- Middle piece of the link that joins a bracelet to a watch head; gold in colour, worn on the skin.
- Datum: the head's axis and underside. Positions are (distance along the bracelet, height) in mm.
- Case: a round wall of 18.6 mm radius behind it; the bezel overhangs at height 7.9.
- Lug bar: 1.5 mm, at (21, 4.3).
- A knurled 1.24 mm pin at (20.3, 2.2) ties it to a cheek on each side. The cheeks' inner faces are 9.4 mm apart.
- First bracelet row: turns on a 1.2 mm pin at (23.9, 2.2), from 20 degrees up to 90 down. That row's own middle piece ends 1.6 mm from the pin's axis.
- Pull: 100 N at the hinge pin.
- 100,000 a year.

This piece takes the whole pull at its hinge and must not tip against the case. I mill it from 316 bar, 9.2 mm wide, which leaves 0.1 mm beside each cheek. Its back is hollowed to 18.7 mm radius; with 0.1 mm to the wall it meets the case before it can turn on the lug bar.

The front is a nose rounded at 1.4 mm, so the next row swings down with 0.2 mm to spare. Above the pin the nose is fuller, and at 20 degrees up the gap has all but closed. Its 1.3 mm eye runs free on the hinge pin and has 0.75 mm of steel in front: 100 / (2 × 0.75 × 9.2) = 7 MPa. The tie pin gets a 1.2 mm hole, which it grips, and the lug bar a 1.6 mm one.

The top falls in a shallow bow from about 7.3 mm, under the bezel, to the nose. The nose's corners are bevelled. The piece is polished and gold-coated before it is pinned.

CAD program (OpenSCAD, mm):

```openscad
// End centre.

$fn = 96;

CASE_H = 7.9;
NOTCH_R = 18.6;
LINK_R = 1.4;
SIDE_PLAY = 0.1;
CENTRE_W = 9.2;
NOSE_BEVEL = 0.6;
END_TOP = [[17.2, 7.6], [25.3, 3.9]];
END_BOW = 0.55;
FIRST_PIN = [23.9, 2.2];
END_PIN = [20.3, 2.2];
BAR_AT = [21, 4.3];
PIN_D = 1.2;
EYE_D = 1.3;
BAR_HOLE = 1.6;
NOSE_HOLES = [[BAR_HOLE, BAR_AT], [PIN_D, END_PIN], [EYE_D, FIRST_PIN]];

back = END_TOP[0][0] - LINK_R; // the notch takes the rounded back corners
front = END_TOP[1][0];
under = FIRST_PIN[1] - LINK_R;

// circle through the ends of the bowed top
chord = END_TOP[1] - END_TOP[0];
top_r = (pow(norm(chord) / 2, 2) + pow(END_BOW, 2)) / (2 * END_BOW);
top_centre = (END_TOP[0] + END_TOP[1]) / 2
    - (top_r - END_BOW) * [-chord[1], chord[0]] / norm(chord);

// the centre has a nose for the first pin
module end_profile() {
    offset(r = LINK_R) offset(delta = -LINK_R)
        intersection() {
            translate(top_centre) circle(r = top_r, $fn = 360);
            translate([back, under]) square([front - back, CASE_H - under]);
        }
}

module end_centre() {
    difference() {
        rotate([90, 0, 90])
            linear_extrude(CENTRE_W, center = true)
                difference() {
                    end_profile();
                    for (hole = NOSE_HOLES)
                        translate(hole[1]) circle(d = hole[0]);
                }

        // lies against the case, so that it can't turn
        cylinder(r = NOTCH_R + SIDE_PLAY, h = CASE_H, $fn = 360);

        // bevels
        for (x = [-CENTRE_W / 2, CENTRE_W / 2])
            translate([x, front, 0])
                cylinder(r = NOSE_BEVEL, h = CASE_H, $fn = 4);
    }
}

end_centre();
```
